Two of these stand on the machined side of a robot's elbow and hold a plastic motor cover about 200 mm deep, which makes 6,000 a year. From the housing's face as zero, the cover's inner wall rises beside the part and leans inward by 1°, with holes for M6 screws 14 and 164 mm up the wall, each lined with a steel sleeve, 8.9 mm outside, that the screw tightens against the part; the motor begins 43 mm in from that wall. The cover weighs about half a kilogram and is shaken at up to 2 g, so some 10 N act at the upper hole, and it comes off for service with only the outside within reach.

At 10 N, stiffness and easy assembly matter more than strength. I make an L of 3 mm DC01 sheet, 30 mm wide, laser-cut, bent once, tapped and zinc-plated.

The upright is 180 mm long and is bent 1° past square, so it lies flat against the leaning wall. The foot is 34 mm and points inward, under the cover, which leaves 9 mm to the motor. Two M5 screws, 16 mm apart, hold it and stop it from turning.

Nobody can hold a nut inside the closed cover. So the upright itself is tapped M6, at 14 and 164 mm. The lower thread starts 4.9 mm above the bend, where the sheet is flat but could still pull a finished hole oval as it is bent. So the laser cuts both holes at 4 mm, and they are drilled to 5 mm and tapped after bending.

Clinch nuts would give more thread, but they need 8.75 mm holes. The cover's 8.9 mm sleeves would overlap the steel by under 0.1 mm all round, and the nut's 2.2 mm shank ends 0.8 mm below the face, so a tightened screw would pull the sleeve in and crush the plastic. Round a tapped hole the sleeve's whole end stands on steel.

The 3 mm sheet holds three threads, so the cover's screws are tightened to only 3 N m. Each then pulls with about 3 / (0.2 × 0.006) = 2500 N. That shears the threads with some 2500 / (π × 6 × 3 × 0.75) = 59 MPa, which even soft DC01 bears, and is ample for a cover that pulls with 10 N.

The weakest section is across the foot's two 5.5 mm screw holes, when the cover pushes inward: 10 × 164 / ((30 − 2 × 5.5) × 3² / 6) = 58 MPa. Across the lower thread it is 10 × 150 / ((30 − 6) × 3² / 6) = 42 MPa. Both are well under the yield of mild sheet.

The part in build123d (millimetres):

```python
"""Cover post."""

import math
from dataclasses import dataclass
from types import SimpleNamespace as Sizes
from build123d import *

@dataclass
class Cut:
    """A feature cut from one side ("+X" ... "-Z") at places (the other two coordinates), from top to floor."""
    name: str
    side: str
    at: list
    d: float
    top: float
    floor: float


@dataclass
class Round(Cut):
    """A milled round room. keep: a spigot that stays."""
    keep: float = 0


class Seat(Round):
    """A round that fits, with a lead-in."""


@dataclass
class Flat(Cut):
    """A milled rectangle between two corners; d is the cutter. cored: the depth to which only its walls have stock."""
    cored: float = 0


class Drill(Cut):
    """A drilled hole or counterbore with a flat floor."""


class Relief(Cut):
    """A drilled way whose point leads into the seat behind it."""


class Ream(Cut):
    """A reamed hole."""


@dataclass
class Tap(Cut):
    """A metric thread, coarse unless its pitch is given."""
    pitch: float = 0

    def __post_init__(self):
        self.pitch = self.pitch or PITCH[self.d]


def polar(r, angle, centre=(0, 0)):
    return (centre[0] + r * math.cos(math.radians(angle)), centre[1] + r * math.sin(math.radians(angle)))


def grid(us, vs):
    return [(u, v) for u in us for v in vs]


def box(u0, u1, v0, v1, r=0):
    return [(u0, v0, r), (u1, v0, r), (u1, v1, r), (u0, v1, r)]


LEAD = 0.6  # lead-in of seats
PITCH = {3: 0.5, 4: 0.7, 5: 0.8, 6: 1, 8: 1.25, 10: 1.5, 12: 1.75, 16: 2}
CLEAR = {3: 3.4, 4: 4.5, 5: 5.5, 6: 6.6, 8: 9, 10: 11, 12: 13.5, 16: 18}
HEAVY_SHEET = 3
COVER_THREAD = 6  # M6 in the sheet itself, so that the cover's sleeves stand on steel
POST = Sizes(width=30, foot=34, length=180, holes=grid((-26,), (-8, 8)), screws=(14, 164))
ELBOW_COVER_DRAFT = 1


def way(side):
    return Vector(*(float(side[0] + "1") * (axis == side[1]) for axis in "XYZ"))


def spot(axis, at, level):
    k = "XYZ".index(axis[-1])
    return Vector(*at[:k], level, *at[k:])


def facing(side, at=(0, 0), level=0, turn=0):
    """The place whose z points to that side."""
    return Plane(spot(side, at, level), (0, 1, 0) if side[1] == "X" else (1, 0, 0), way(side)).location * Rot(0, 0, turn)


def sketch(points, radii):
    """A face through corners in space, each rounded by its radius."""
    ends = []
    with BuildLine(mode=Mode.PRIVATE) as rim:
        for k, (p, r) in enumerate(zip(points, radii)):
            a, b = (points[k - 1] - p).normalized(), (points[(k + 1) % len(points)] - p).normalized()
            half = math.radians(a.get_angle(b)) / 2
            ends.append((p + a * (r / math.tan(half)), p + (a + b).normalized() * (r / math.sin(half) - r), p + b * (r / math.tan(half))) if r else (p, p, p))
        edges = []
        for k, (first, middle, last) in enumerate(ends):
            if (first - ends[k - 1][2]).length > 1e-4:
                edges.append(Line(ends[k - 1][2], first).edge())
            if radii[k]:
                edges.append(ThreePointArc(first, middle, last).edge())
    return Face(Wire(edges))


def outline(axis, level, corners):
    return sketch([spot(axis, c[:2], level) for c in corners], [sum(c[2:]) for c in corners])


def pad(axis, corners, start, end, mode=Mode.ADD):
    """Extrudes an outline along an axis."""
    return extrude(outline(axis, start, corners), end - start, dir=way("+" + axis), mode=mode)


def turned(axis, profile, at=(0, 0), mode=Mode.ADD):
    """Revolves a profile about an axis through at."""
    face = sketch([spot(axis, (at[0] - c[0], at[1]), c[1]) for c in profile], [sum(c[2:]) for c in profile])
    return revolve(face, Axis(spot(axis, at, 0), way("+" + axis)), mode=mode)


def strip(path, thick):
    """The section of a bent sheet: path is one of its faces, the metal lies on its left, bends have one thickness of radius."""
    points, near, far = [Vector(*p) for p in path], [], []
    for k, p in enumerate(points):
        a = (p - points[k - 1] if k else points[1] - p).normalized()
        b = (points[k + 1] - p).normalized() if k + 1 < len(points) else a
        q, turn = p + Vector(-a.Y - b.Y, a.X + b.X) * (thick / (1 + a.dot(b))), a.cross(b).Z
        radii = (0, 0) if abs(turn) < 1e-9 else (2 * thick, thick) if turn > 0 else (thick, 2 * thick)
        near.append((p.X, p.Y, radii[0]))
        far.append((q.X, q.Y, radii[1]))
    return near + far[::-1]


def machine(cuts):
    """Takes the features out of the part being built; threads and reamed holes go last."""
    holes = []
    for cut in cuts:
        axis, up, r = cut.side[1], float(cut.side[0] + "1"), cut.d / 2
        if isinstance(cut, Flat):
            (u0, v0), (u1, v1) = cut.at
            pad(axis, box(u0, u1, v0, v1, r + 1), cut.floor, cut.top + up, Mode.SUBTRACT)
            continue
        inner = cut.keep / 2 if isinstance(cut, Round) else 0
        profile = [(inner, cut.top), (r, cut.top), (r, cut.floor), (inner, cut.floor)]
        if isinstance(cut, Seat) and inner:
            profile[:1] = [(inner, cut.top - up * LEAD), (inner - LEAD, cut.top)]
        elif isinstance(cut, Seat):
            profile[1:2] = [(r + LEAD, cut.top), (r, cut.top - up * LEAD)]
        elif isinstance(cut, Relief):
            profile[3] = (0, cut.floor - up * r * math.tan(math.radians(20)))
        elif isinstance(cut, (Tap, Ream)):
            d, end = pilot_hole(cut)
            holes += [turned(axis, [*profile[:3], (d / 2, cut.floor), (d / 2, end), (0, end)], at, Mode.PRIVATE) for at in cut.at]
            continue
        add([turned(axis, profile, at, Mode.PRIVATE) for at in cut.at], mode=Mode.SUBTRACT)
    if holes:
        add(holes, mode=Mode.SUBTRACT)


def pilot_hole(cut):
    """The drill under a tap or reamer, and the level it goes to."""
    under, past = (cut.pitch, 2 * cut.pitch) if isinstance(cut, Tap) else (0.25, 1)
    return round(cut.d, 1) - under, cut.floor - float(cut.side[0] + "1") * past


POST_THREADS = [Rot(0, -ELBOW_COVER_DRAFT, 0) * facing("+X", (0, z)) for z in POST.screws]

with BuildPart() as post:
    pad("Y", strip([(-POST.foot, 0), (0, 0), polar(POST.length, 90 + ELBOW_COVER_DRAFT)], HEAVY_SHEET), -POST.width / 2, POST.width / 2)
    machine([Drill("screw holes", "+Z", POST.holes, CLEAR[5], HEAVY_SHEET, 0)])
    with Locations(*POST_THREADS):
        Cylinder(COVER_THREAD / 2, 8, mode=Mode.SUBTRACT)

result = post.part
```
